Centre section of a small servo's case, 100,000 a year. Origin: middle of the servo's underside; x toward the lead, z up, mm.

It fills 36 × 15.2 between a lid (rim z 1.8) and a top case (seam z 16.8, inside 34.4 × 13.6). Four 1.4 screws pass through on 32.8 × 12.

From below:
- motor at x −8.7: 15.5 × 12 × 13, front z 14.5, boss 4 × 0.8
- potentiometer at x 6: body x 0.2 to 13, 9.6 wide, 4.5 high, seat z 12.7, bush 5 × 0.7
- board, top z 4.65, 12.8 wide
- soft lead grommet at z 3.3, neck 5.05 × 3.35

From above:
- bearing 8 × 2.5 at x 6, top z 16.1, 40 N
- pin 1.5 at x −2.5, foot z 14.6, 30 N
- pin 1.2 at x −8.8, foot z 18.3, 10 N, over the motor's 2.54 pinion (top z 17.5)

Gears rest at z 16.3 and 20.1. The lower slides sideways into the pinion; the upper spins round the short pin's support, 2.37 inside radius.

The motor, both pin feet and a bearing sit in this piece and must keep their distances, so it is one injection moulding in PBT-GF30, which is stiff and takes up little water. A 0.9 deck divides motor from gears, and the tool cores it from both sides.

The short pin stands over the pinion, so a hood bridges it. The hood is open toward +x for the sliding gear and stays within the upper gear's hollow. The pin's hole is 1.8 deep, with 0.5 of plastic left over the pinion's room.

Moulded bores vary, so bearing, pins and motor boss are held by crush ribs that bite 0.03. Three clips with 0.35 barbs hold the potentiometer. They are formed through windows in the deck, which avoids side cores. The ribs beside its body end as ledges 0.2 above the board.

A spigot 0.9 high, with 0.04 play a side, locates the top case. The grommet's notch is 4.8 × 3, so it squeezes the neck.

The model, in build123d:

```python
"""Middle case."""

from math import radians, tan
from build123d import *

LENGTH = 36
WIDTH = 15.2
CORNER_R = 1
COVER_H, SEAM_Z, SEAM_CHAMFER = 1.8, 16.8, 0.1
DRAFT, SHUT_OFF = 0.5, 3  # degrees
WALL = 0.9
RIB = 0.8
ROOM_R = 0.5
ROOT_R = 0.3
GEAR_WALL = 0.8
LIP_H = 0.9
LIP_PLAY = 0.04
POCKET_PLAY = 0.05
LEAD_IN, SMALL_LEAD_IN, RELIEF = 0.3, 0.15, 0.1
CRUSH, CRUSH_R, CRUSH_COUNT, CRUSH_ROOM = 0.03, 0.3, 6, 0.04  # crush ribs: bite, radius, number in a round seat, and the room between them
SLOPE = tan(radians(DRAFT))
DECK_TOP = 16.1  # the deck lies below the seam, to make room for the gears
DECK_Z, RIM_INSET = DECK_TOP - WALL, (SEAM_Z - COVER_H) * SLOPE
SCREW_X = 32.8
SCREW_Y = 12
SCREW_HOLE = 1.6
COLUMN_R = 1.65
STAGES = [(0.2, 10, 52, 0.35, 20), (0.3, 10, 32, 0.3, 25), (0.35, 9, 27, 0.25, 25), (0.5, 9, 25, 0.25, 25)]  # 138.7 to 1
CENTRES = [module * (small + large) / 2 for module, small, large, *_ in STAGES]
OUTPUT_X = 6
MIDDLE_X = OUTPUT_X - CENTRES[3]
FAR_X, MOTOR_X = MIDDLE_X - CENTRES[2], MIDDLE_X - CENTRES[0]
LONG_PIN_D = 1.5
SHORT_PIN_D = 1.2
SHORT_PIN_Z = 18.3
PIN_SNUG = 0.02
PIN_RIB_COUNT = 4
THRUST_Z = 16.3
HOOD_TOP = 20.1
HOOD_D, HOOD_BORE, HOOD_Z, HOOD_CUT, HOOD_SHOULDER = 4.4, 3, 17.8, 0.6, 18.7  # the bridge over the pinion
LOWER_BEARING = (5, 8, 2.5)
LOWER_BEARING_Z = DECK_TOP - LOWER_BEARING[2]
SEAT_LEDGE = 0.8
MOTOR_D = 15.5
MOTOR_FLATS = 12
MOTOR_Z = 14.5
MOTOR_RIB_PITCH = 6
MOTOR_PLAY = 0.1
MOTOR_BOSS_D = 4
MOTOR_BOSS_H = 0.8
POT_Z = 12.7
POT_H = 4.5
POT_W = 9.6
POT_FRONT = 5.8
POT_TAIL = 7
POT_BUSH_D = 5
POT_RIB_L = 2.5
CLIP_BARB, CLIP_NOSE, CLIP_BLADE, TAIL_CLIP_W, FRONT_CLIP_W, FRONT_CLIP_Y = 0.35, 1.3, 1, 3, 2, 3.4
CLIP_ROOM = 0.2  # between the barbs and the seated potentiometer, so that all three latch
CLIP_Z = POT_Z - POT_H - CLIP_ROOM
CLIPS = [(Location((OUTPUT_X + POT_TAIL + POCKET_PLAY, 0)), TAIL_CLIP_W)] + [
    (Location((OUTPUT_X - POT_FRONT - POCKET_PLAY, side * FRONT_CLIP_Y), 180), FRONT_CLIP_W) for side in (-1, 1)]
WIRE_D = 1.1
LEAD_Z = 3.3
GROMMET_R = 0.5
NOTCH_W = 4.8
NOTCH_H = 2 * (LEAD_Z - COVER_H)
BOARD_T = 0.8
BOARD_Z = LEAD_Z + WIRE_D / 2
BOARD_PLAY = 0.2
LEDGE_XS = (2.4, 11.8)
PARTITION_Z = 3.6
PARTITION_W = 2.6
UP = (Align.CENTER, Align.CENTER, Align.MIN)
DOWN = (Align.CENTER, Align.CENTER, Align.MAX)
OUTPUT_AXIS = Axis((OUTPUT_X, 0, 0), (0, 0, 1))
OUTPUT_SECTION = Plane(origin=(OUTPUT_X, 0, 0), x_dir=(1, 0, 0), z_dir=(0, -1, 0))


def level(z, x=0):
    """A horizontal sketch plane."""
    return Plane(origin=(x, 0, z))


def corners(z, r):
    """The four corners of the case, each out to r round its screw."""
    reach = 2 * COLUMN_R
    with BuildSketch(level(z), mode=Mode.PRIVATE) as outline:
        with GridLocations(SCREW_X + reach, SCREW_Y + reach, 2, 2):
            RectangleRounded(reach + 2 * r, reach + 2 * r, r)
    return outline.sketch


def room(z, wall, shrink=0):
    """The inside outline of the case between its walls and screw columns, drawn in by `shrink`."""
    with BuildSketch(level(z), mode=Mode.PRIVATE) as outline:
        Rectangle(LENGTH - 2 * (wall + shrink), WIDTH - 2 * (wall + shrink))
        add(corners(0, COLUMN_R + shrink), mode=Mode.SUBTRACT)
        if shrink < ROOM_R:
            fillet(outline.vertices().filter_by(lambda v: min(LENGTH / 2 - abs(v.X), WIDTH / 2 - abs(v.Y)) < wall + shrink + 1e-6), ROOM_R - shrink)
    return outline.sketch


def crush_rib(length):
    """A round rib that stands on the origin with its crest toward -x. Its lower end tapers, to lead in."""
    with BuildPart(mode=Mode.PRIVATE) as rib:
        with Locations((CRUSH_R, 0, LEAD_IN)):
            Cone(CRUSH_R / 2, CRUSH_R, LEAD_IN, align=DOWN)
            Cylinder(CRUSH_R, length - LEAD_IN, align=UP)
    return rib.part


def hood_core():
    """The room for the motor pinion, which opens the hood toward the first gear."""
    with BuildPart(mode=Mode.PRIVATE) as core:
        with BuildSketch(level(MOTOR_Z, MOTOR_X)):
            Circle(HOOD_BORE / 2 + (DECK_TOP - MOTOR_Z) * tan(radians(SHUT_OFF)))
        extrude(amount=HOOD_Z - MOTOR_Z, taper=SHUT_OFF)
    return core.part


def clip(width, top):
    """An arm that hangs from the deck at `top`, with its barb toward -x."""
    with BuildPart(mode=Mode.PRIVATE) as arm:
        for z in (CLIP_Z - CLIP_NOSE, top):
            with BuildSketch(level(z)):
                Rectangle(RIB + (z - CLIP_Z + CLIP_NOSE) * tan(radians(SHUT_OFF + DRAFT)), width - RELIEF + 2 * (z - CLIP_Z) * SLOPE, align=(Align.MIN, Align.CENTER))
        loft()
        with BuildSketch(Plane.XZ):
            barb_x = -POCKET_PLAY - CLIP_BARB
            Polygon((0, CLIP_Z - CLIP_NOSE), (0, CLIP_Z), (barb_x, CLIP_Z), (barb_x, CLIP_Z - LEAD_IN), align=None)
        extrude(amount=width / 2 - RELIEF, both=True)
    return arm.part


def clip_windows():
    """The windows in the deck through which the barbs of the potentiometer's clips are formed."""
    with BuildPart(mode=Mode.PRIVATE) as windows:
        with BuildSketch(level(CLIP_Z)):
            for place, width in CLIPS:
                with Locations(place):
                    Rectangle(CLIP_BLADE, width, align=(Align.MAX, Align.CENTER))
        extrude(amount=SEAM_Z - CLIP_Z, taper=-SHUT_OFF)
    return windows.part


def gear_well():
    """The hollow inside the spigot, down to the deck."""
    with BuildPart(mode=Mode.PRIVATE) as well:
        extrude(room(DECK_TOP, GEAR_WALL, LIP_PLAY + RIB), amount=SEAM_Z + LIP_H - DECK_TOP)
    return well.part


seat_r, bush_r, boss_r = LOWER_BEARING[1] / 2 + CRUSH_ROOM, (POT_BUSH_D + POCKET_PLAY) / 2, MOTOR_BOSS_D / 2 + CRUSH_ROOM
inner_y, ledge_z, rib_top = WIDTH / 2 - WALL, BOARD_Z + BOARD_T + BOARD_PLAY, DECK_Z + WALL / 2
with BuildPart(mode=Mode.PRIVATE) as motor_room:
    extrude(room(COVER_H, RIM_INSET + WALL), amount=DECK_Z - COVER_H)
    draft(motor_room.faces().sort_by(Axis.Z)[1:-1], level(COVER_H), DRAFT)
    fillet(motor_room.edges().group_by(Axis.Z)[-1], ROOT_R)
with BuildPart() as case:
    with BuildSketch(level(SEAM_Z)):
        RectangleRounded(LENGTH, WIDTH, CORNER_R)
    extrude(amount=COVER_H - SEAM_Z, taper=DRAFT)
    chamfer(case.edges().group_by(Axis.Z)[0], SEAM_CHAMFER / 2)
    add(motor_room.part, mode=Mode.SUBTRACT)
    # spigot for the top case
    extrude(room(SEAM_Z, GEAR_WALL, LIP_PLAY), amount=LIP_H)
    chamfer(case.edges().group_by(Axis.Z)[-1], LEAD_IN)
    add(gear_well(), mode=Mode.SUBTRACT)
    # motor seat and the boss of the long pin under the deck, on a rib that runs to the bearing housing
    with BuildSketch(level(MOTOR_Z)):
        with Locations((MOTOR_X, 0)):
            Circle(MOTOR_BOSS_D / 2 + WALL)
            Rectangle(RIB, 2 * inner_y)
        with Locations((MIDDLE_X, 0)):
            Circle(LONG_PIN_D / 2 + RIB)
            Rectangle(LONG_PIN_D / 2 + 2 * RIB, PARTITION_W, align=(Align.MIN, Align.CENTER))
        with Locations((OUTPUT_X - seat_r, 0)):
            Rectangle(LENGTH / 2 - WALL + OUTPUT_X - seat_r, RIB, align=(Align.MAX, Align.CENTER))
    extrude(amount=DECK_Z - MOTOR_Z)
    # partition and ribs of the motor pocket
    gap = MOTOR_PLAY + (MOTOR_Z - PARTITION_Z) * SLOPE
    with BuildSketch(level(PARTITION_Z, MOTOR_X)):
        with Locations((MOTOR_D / 2 + gap, 0)):
            Rectangle(RIB, PARTITION_W, align=(Align.MIN, Align.CENTER))
        with GridLocations(MOTOR_RIB_PITCH, MOTOR_FLATS + 2 * gap + RIB, 2, 2):
            Rectangle(RIB, RIB)
        with Locations((-MOTOR_D / 2 - gap, 0)):
            Rectangle(RIB, RIB, align=(Align.MAX, Align.CENTER))
    extrude(amount=rib_top - PARTITION_Z, taper=-DRAFT)
    # ribs that key the potentiometer and end as the board's ledges
    rib_y = POT_W / 2 + POCKET_PLAY + (POT_Z - ledge_z) * SLOPE
    with BuildSketch(level(ledge_z)):
        with Locations(*[(x, side * (rib_y + inner_y) / 2) for x in LEDGE_XS for side in (-1, 1)]):
            Rectangle(RIB, inner_y - rib_y)
    extrude(amount=rib_top - ledge_z, taper=-DRAFT)
    # crush ribs on them, which hold its body against turning
    with Locations(*[Location((x, side * (POT_W / 2 - CRUSH), POT_Z - POT_RIB_L), side * 90) for x in LEDGE_XS for side in (-1, 1)]):
        add(crush_rib(rib_top - POT_Z + POT_RIB_L))
    # potentiometer clips
    for place, width in CLIPS:
        with Locations(place):
            add(clip(width, rib_top))
    add(clip_windows(), mode=Mode.SUBTRACT)
    # lower bearing housing with crush ribs; its floor centres the potentiometer
    with Locations((OUTPUT_X, 0, POT_Z)):
        Cylinder(seat_r + RIB, DECK_Z - POT_Z, align=UP)
    with BuildSketch(OUTPUT_SECTION):
        Polygon((0, POT_Z), (bush_r + SMALL_LEAD_IN, POT_Z), (bush_r, POT_Z + SMALL_LEAD_IN), (bush_r, LOWER_BEARING_Z - RELIEF), (seat_r - SEAT_LEDGE, LOWER_BEARING_Z - RELIEF),
                (seat_r - SEAT_LEDGE, LOWER_BEARING_Z), (seat_r, LOWER_BEARING_Z), (seat_r, DECK_TOP - LEAD_IN), (seat_r + LEAD_IN, DECK_TOP), (0, DECK_TOP), align=None)
    revolve(axis=OUTPUT_AXIS, mode=Mode.SUBTRACT)
    with Locations(Location((OUTPUT_X, 0, DECK_TOP - LEAD_IN), (180, 0, 0))), PolarLocations(LOWER_BEARING[1] / 2 - CRUSH, CRUSH_COUNT):
        add(crush_rib(LOWER_BEARING[2] - LEAD_IN))
    # hood over the motor pinion, which carries the short pin
    with BuildSketch(level(DECK_TOP, MOTOR_X)):
        Circle(HOOD_D / 2)
        with Locations((HOOD_CUT, 0)):
            Rectangle(HOOD_D, HOOD_D, align=(Align.MIN, Align.CENTER), mode=Mode.SUBTRACT)
    extrude(amount=HOOD_SHOULDER - DECK_TOP)
    with Locations((FAR_X, 0, HOOD_Z)):
        Cylinder(SHORT_PIN_D / 2 + RIB, HOOD_TOP - HOOD_Z, align=UP)
    add(hood_core(), mode=Mode.SUBTRACT)
    # seat of the motor's boss, whose crush ribs centre it while the glue sets
    with Locations((MOTOR_X, 0, MOTOR_Z)):
        Cylinder(boss_r, MOTOR_BOSS_H + RELIEF, align=UP, mode=Mode.SUBTRACT)
        Cone(boss_r + SMALL_LEAD_IN, boss_r, SMALL_LEAD_IN, align=UP, mode=Mode.SUBTRACT)
    with Locations((MOTOR_X, 0, MOTOR_Z + SMALL_LEAD_IN)), PolarLocations(MOTOR_BOSS_D / 2 - CRUSH, CRUSH_COUNT):
        add(crush_rib(MOTOR_BOSS_H))
    # thrust boss of the first gear, and the holes with crush ribs into which the pins are pressed
    with Locations((MIDDLE_X, 0, DECK_TOP)):
        Cylinder(LONG_PIN_D / 2 + RIB, THRUST_Z - DECK_TOP, align=UP)
    for x, d, floor, top in ((MIDDLE_X, LONG_PIN_D, MOTOR_Z, THRUST_Z), (FAR_X, SHORT_PIN_D, SHORT_PIN_Z, HOOD_TOP)):
        hole_r = (d + PIN_SNUG) / 2
        with Locations((x, 0, top)):
            Cylinder(hole_r, top - floor, align=DOWN, mode=Mode.SUBTRACT)
            Cone(hole_r, hole_r + SMALL_LEAD_IN, SMALL_LEAD_IN, align=DOWN, mode=Mode.SUBTRACT)
        with Locations(Location((x, 0, top - RELIEF), (180, 0, 0))), PolarLocations(d / 2 - CRUSH, PIN_RIB_COUNT):
            add(crush_rib(top - RELIEF - floor))
    # holes for the case screws, drafted from half way to both ends
    with BuildSketch(level((COVER_H + SEAM_Z) / 2)):
        with GridLocations(SCREW_X, SCREW_Y, 2, 2):
            Circle(SCREW_HOLE / 2)
    extrude(amount=(SEAM_Z - COVER_H) / 2, both=True, taper=-DRAFT, mode=Mode.SUBTRACT)
    # notch for the grommet
    with BuildSketch(Plane.YZ.offset(LENGTH / 2)) as notch:
        with Locations((0, LEAD_Z)):
            Trapezoid(NOTCH_W + 2 * NOTCH_H * SLOPE, NOTCH_H, 90 - DRAFT)
        fillet(notch.vertices().group_by(Axis.Y)[-1], GROMMET_R)
    extrude(amount=-2 * WALL, mode=Mode.SUBTRACT)

result = case.part
```
